In a helicopter's swashplate, this is the ring that doesn't turn. Three servos push it up, down and askew, and it passes that motion through a bearing to the ring spinning inside it at 1,400 rpm.

Datum: the bearing's centre. The bearing is a 6807, 35 x 47 x 7 mm, and is dropped in from above. It is pushed and pulled in turn, so its outer ring must hold both ways. Three ball joints sit with their centres 50 mm out, level with the bearing's mid-plane, at 180, +60 and -60 degrees from forward. Each ball is 10 mm long along its radial M3 screw. At 180 degrees a pin with an M3 end takes the screw's place, and runs on into an upright slot that keeps the ring from turning.

A stalled servo pushes one ball with 200 N. The ring tilts up to 12 degrees and works in the open under the rotor. Build 30 a year.

The ring has to be light and stiff, since any give in it becomes slack in the blades' pitch. I mill it in one piece from 7075.

A 56 mm ring leaves 4.5 mm of wall round the bearing. Its seat has 0.04 mm of play for retaining compound, which holds the bearing against pull. Below, a lip 1.5 mm thick and 2 mm wide gives it a positive stop.

Three arms reach to 45 mm, so that a 10 mm ball screwed to the end has its centre at 50. Each arm is 9 mm wide and 8.5 mm high. With 200 N at the ball, its root 22 mm inboard sees 4,400 / 108 = 41 MPa. Fillets of 6 mm join arm and ring, where the load alternates. The M3 threads run 7 mm into the arm ends. Paint protects the outside.

The model, in build123d:

```python
"""Fixed swash ring. The origin lies between its three balls."""

import math
from build123d import *

PITCH = {3: 0.5, 4: 0.7, 5: 0.8, 6: 1.0, 8: 1.25, 12: 1.75}
BEARINGS = {"688": (8, 16, 5), "6800": (10, 19, 5), "6901": (12, 24, 6), "6002": (15, 32, 9), "6905": (25, 42, 9), "6807": (35, 47, 7)}
BOND = 0.04
LEAD_IN = 0.5
SWASH_R = 50
SWASH_ARMS = (180, 60, -60)
BALL_HALF = 5
AXES = {"X": Vector(1, 0, 0), "Y": Vector(0, 1, 0), "Z": Vector(0, 0, 1)}
DOWN = (0, 0, -1)
CENTRE = [(0, 0)]


def across(axis, at):
    """The plane across an axis. Its sketch has (y, z) across X, (x, z) across Y and (x, y) across Z."""
    return {"X": Plane.YZ.offset(at), "Y": Plane.XZ.offset(-at), "Z": Plane.XY.offset(at)}[axis]


def outline(corners, plane=Plane.XY):
    """A face through corners (u, v), or (u, v, radius); a negative radius is a chamfer."""
    with BuildSketch(plane) as sketch:
        Polygon(*[c[:2] for c in corners], align=None)
        for u, v, radius in (c for c in corners if len(c) > 2 and c[2]):
            (fillet if radius > 0 else chamfer)(sketch.vertices().sort_by_distance((u, v, 0))[0], abs(radius))
    return sketch.sketch


def circles(d, spots=CENTRE):
    with BuildSketch() as sketch:
        with Locations(*spots):
            Circle(d / 2)
    return sketch.sketch


def pad(sketch, axis, a, b, mode=Mode.ADD):
    """Extrudes a sketch, or a list of corners, from a to b along an axis."""
    sketch = outline(sketch) if isinstance(sketch, list) else sketch
    return extrude(across(axis, a) * sketch, abs(b - a), AXES[axis] * math.copysign(1, b - a), mode=mode)


def pocket(sketch, axis, a, b):
    pad(sketch, axis, a, b, Mode.SUBTRACT)


def hole(d, axis, a, b, spots=CENTRE):
    pocket(circles(d, spots), axis, a, b)


def tapped_at(place, d, depth):
    """A blind thread down the Z of a place, drilled three pitches deeper."""
    core = d - PITCH[d]
    for size, length in ((d, depth), (core, depth + 3 * PITCH[d])):
        add(place * Solid.make_cylinder(size / 2, length, Plane((0, 0, 0), z_dir=DOWN)), mode=Mode.SUBTRACT)


def seat(d, axis, a, b, spots=CENTRE):
    """A bore that fits, with a lead-in at a."""
    hole(d, axis, a, b, spots)
    for spot in spots:
        mouth = Plane(across(axis, a).from_local_coords(spot), z_dir=AXES[axis] * math.copysign(1, b - a))
        add(Solid.make_cone(d / 2 + LEAD_IN, d / 2, LEAD_IN, mouth), mode=Mode.SUBTRACT)


top, tip = BEARINGS["6807"][2] / 2, SWASH_R - BALL_HALF
with BuildPart() as swash:
    with BuildSketch(across("Z", -top - 1.5)) as plan:
        Circle(28)
        with PolarLocations(tip / 2, 3, SWASH_ARMS[0]):
            Rectangle(tip, 9)
        fillet([v for v in plan.vertices() if Vector(v).length < 30 and abs(v.Y) > 1], 6)
    extrude(amount=2 * top + 1.5)
    seat(47 + BOND, "Z", top, -top)
    hole(43, "Z", top, -top - 1.5)
    for angle in SWASH_ARMS:
        tapped_at(Rot(0, 0, angle) * Pos(tip, 0, 0) * Rot(0, 90, 0), 3, 7)

result = swash.part
```
